A 5.8 GHz antenna is built of three thin discs soldered to a 3.6 mm coaxial stem, and a two-part cap protects it. This is the lower part.

Heights run along the stem, from the underside of the lowest disc. That disc is 12 across and 1 thick. The middle one is 22 across, from 13 to 14. The upper part of the cap starts at 12; it is 29 outside and has a recess of 27.2, 1.7 deep, to locate on. The two are cemented.

The discs are soldered first, so this part waits lower on the stem, is slid up, and is then bonded to it. Keep it clear of the discs, and as thin and even as you can, since plastic near them shifts the tuning. It lives in sun and damp and gets knocked when the aircraft tips over. 1,000 a year.

The material must let radio waves through and stand the sun, which ASA does without paint. It also cements well.

The shape is a bowl, open at the top, so it can come up over the soldered lower disc. It is 15.4 mm across at the foot and widens all the way to 29 at the seam, so the mould opens straight at the seam with nothing to catch. The wall is about 1.8 mm and follows the discs; the lowest one keeps nearly 1 mm of air.

At the seam a lip of 27 mm, 1.5 high, enters the upper part's recess with 0.1 of play on each side. It centres the joint and gives the cement more area.

Below the foot a neck, 7.4 across and 3 long, lengthens the bond on the stem. Its 3.8 mm bore slides freely and leaves 0.1 all round for adhesive. A pin of the core forms it.

The part in CadQuery (millimetres):

```python
"""Antenna cap base. z = 0 is the underside of its foot, 3 mm below the underside of the lowest disc."""

import cadquery as cq

STEM_D = 3.6
RADOME_D = 29
RADOME_SEAM = 15
RADOME_WALL = 1.8
RADOME_LIP = 1.5
RADOME_KNEE, RADOME_FOOT_D, RADOME_NECK, RADOME_PLAY = (27.6, 7.5), 15.4, (7.4, 3), 0.1

rim, step, inner = RADOME_D / 2, RADOME_D / 2 - RADOME_WALL / 2 - RADOME_PLAY, RADOME_D / 2 - RADOME_WALL
knee, foot, neck, bore = (RADOME_KNEE[0] / 2, RADOME_KNEE[1]), RADOME_FOOT_D / 2, RADOME_NECK[0] / 2, STEM_D / 2 + RADOME_PLAY
waist, lip = ((knee[0] + foot) / 2 - 0.7, knee[1] / 2 + 0.4), RADOME_SEAM + RADOME_LIP

profile = (
    cq.Sketch()
    .segment((bore, RADOME_WALL), (bore, -RADOME_NECK[1]))
    .segment((neck - 0.1, -RADOME_NECK[1]))
    .segment((neck, 0))
    .segment((foot, 0))
    .arc(waist, knee)
    .segment((rim, RADOME_SEAM))
    .segment((step, RADOME_SEAM))
    .segment((step - 0.05, lip))
    .segment((inner, lip))
    .segment((knee[0] - RADOME_WALL, knee[1] + 1))
    .arc((waist[0] - 1.4, waist[1] + 1.2), (foot - 1.3, RADOME_WALL))
    .close()
    .assemble()
    .vertices(
        cq.selectors.NearestToPointSelector((neck, 0, 0))
        + cq.selectors.NearestToPointSelector((foot - 1.3, RADOME_WALL, 0))
        + cq.selectors.NearestToPointSelector((knee[0] - RADOME_WALL, knee[1] + 1, 0))
    )
    .fillet(RADOME_WALL / 2)
)

result = cq.Workplane("XZ").placeSketch(profile).revolve(360, (0, 0, 0), (0, 1, 0))
```
